Stacked 98 mm long, these sheets form the stator core of a servo motor giving 12 N m at peak; an eight-pole magnet rotor, 45 mm across, turns inside at 2500 rpm with 0.85 T in the gap. Twelve coils, one round each tooth and each of 34 turns of two 0.6 mm wires, are fed in by hand from the bore past 0.35 mm insulation, while a jig holds the pack by its rim. Outside, an aluminium housing bored 75 H6 must keep its grip when hot, and its groove, 3.3 wide with its floor 38.6 from the axis, sets the pack at 105° from a slot's centreline; the need is 1.95 million sheets a year, and the same press tool must also yield rotor sheets 39.6 across.

The field alternates at 2500 / 60 × 4 = 167 Hz, so the core is built from thin electrical steel, M400-50A at 0.5 mm, stamped in a progressive die. The 46 mm bore leaves 0.5 of air round the rotor, and its blank is large enough for the rotor sheet.

Teeth are 5.6 wide with parallel sides. Each gathers the flux of 12.0 mm of bore, at 0.70 T on average, so it works near 1.5 T. That leaves slots of about 95 mm², of which copper fills 41%. The 2.2 mm mouths pass the wires a few at a time.

The outside is 75.13 mm, a shrink fit of 0.13 that outlasts the housing's expansion. A tab 3 wide enters the groove with 0.3 of play. Six half-sheared pegs, 0.02 tight, lock each sheet to the next, and six rim notches serve the winding jig.

The model, in CadQuery:

```python
"""Stator lamination."""

import math
import cadquery as cq

STATOR_SEAT_D = 75
SHEET_T = 0.5
LOCK_D, LOCK_H, LOCK_GRIP = 2, 0.3, 0.02  # half-sheared pegs, by which the die interlocks the sheets into packs
STATOR_LOCKS = (34.8, 6, 45)
STATOR_SHRINK, STATOR_BORE = 0.13, 46  # the housing is shrunk on, and stays tight at rated heat
STATOR_KEY_W = 3
STATOR_KEY_H = 0.8
STATOR_KEY_ANGLE = 105
SLOTS, TOOTH_W, SLOT_MOUTH, SLOT_SHOULDER, SLOT_FLOOR, SLOT_CORNER = 12, 5.6, 2.2, 24.3, 34, 0.8
STACK_NOTCHES, STACK_NOTCH = 6, 1.7
HALF_SLOT = math.radians(180 / SLOTS)


def polar(r, degrees):
    return r * math.cos(math.radians(degrees)), r * math.sin(math.radians(degrees))


def stator_key(play=0):
    """The laminations' tab or, with play, its groove in the housing; it lies where the housing's wall is thick."""
    return (
        cq.Workplane("XY")
        .box(3, STATOR_KEY_W + play, SHEET_T, centered=(False, True, False))
        .translate((STATOR_SEAT_D / 2 + STATOR_KEY_H + play - 3, 0, 0))
        .rotate((0, 0, 0), (0, 0, 1), STATOR_KEY_ANGLE)
    )


def slot_half_width(r):
    """Half the width of a slot between parallel teeth, r from the axis."""
    return r * math.tan(HALF_SLOT) - TOOTH_W / 2 / math.cos(HALF_SLOT)


def stator_slot():
    """One slot along +x, open to the bore."""
    near, far, mouth, inner = slot_half_width(SLOT_SHOULDER), slot_half_width(SLOT_FLOOR), SLOT_MOUTH / 2, STATOR_BORE / 2 - 1
    side = [
        (inner, -mouth),
        (SLOT_SHOULDER, -mouth),
        (SLOT_SHOULDER, -near),
        (SLOT_FLOOR - SLOT_CORNER * math.cos(HALF_SLOT), -far + SLOT_CORNER * math.sin(HALF_SLOT)),
        (SLOT_FLOOR, -far + SLOT_CORNER),
    ]
    return cq.Workplane("XY").polyline(side + [(x, -y) for x, y in reversed(side)]).close().extrude(SHEET_T)


def lock_places(radius, count, first):
    return [polar(radius, first + 360 / count * k) for k in range(count)]


def stator_sheet():
    outside = (STATOR_SEAT_D + STATOR_SHRINK) / 2
    sheet = (
        cq.Workplane("XY")
        .circle(outside)
        .circle(STATOR_BORE / 2)
        .extrude(SHEET_T)
        .union(stator_key())
    )
    slot = stator_slot()
    for k in range(SLOTS):
        sheet = sheet.cut(slot.rotate((0, 0, 0), (0, 0, 1), 360 / SLOTS * k))
    notches = (  # hold the pack in the winding jig
        cq.Workplane("XY")
        .polarArray(outside, 180 / SLOTS, 360, STACK_NOTCHES)
        .polygon(4, STACK_NOTCH * math.sqrt(2))
        .extrude(SHEET_T)
    )
    return sheet.cut(notches)


locks = lock_places(*STATOR_LOCKS)
sockets = cq.Workplane("XY").pushPoints(locks).circle(LOCK_D / 2).extrude(LOCK_H)
pegs = (
    cq.Workplane("XY", origin=(0, 0, SHEET_T))
    .pushPoints(locks)
    .circle((LOCK_D + LOCK_GRIP) / 2)
    .extrude(LOCK_H)
)

result = stator_sheet().cut(sockets).union(pegs)
```
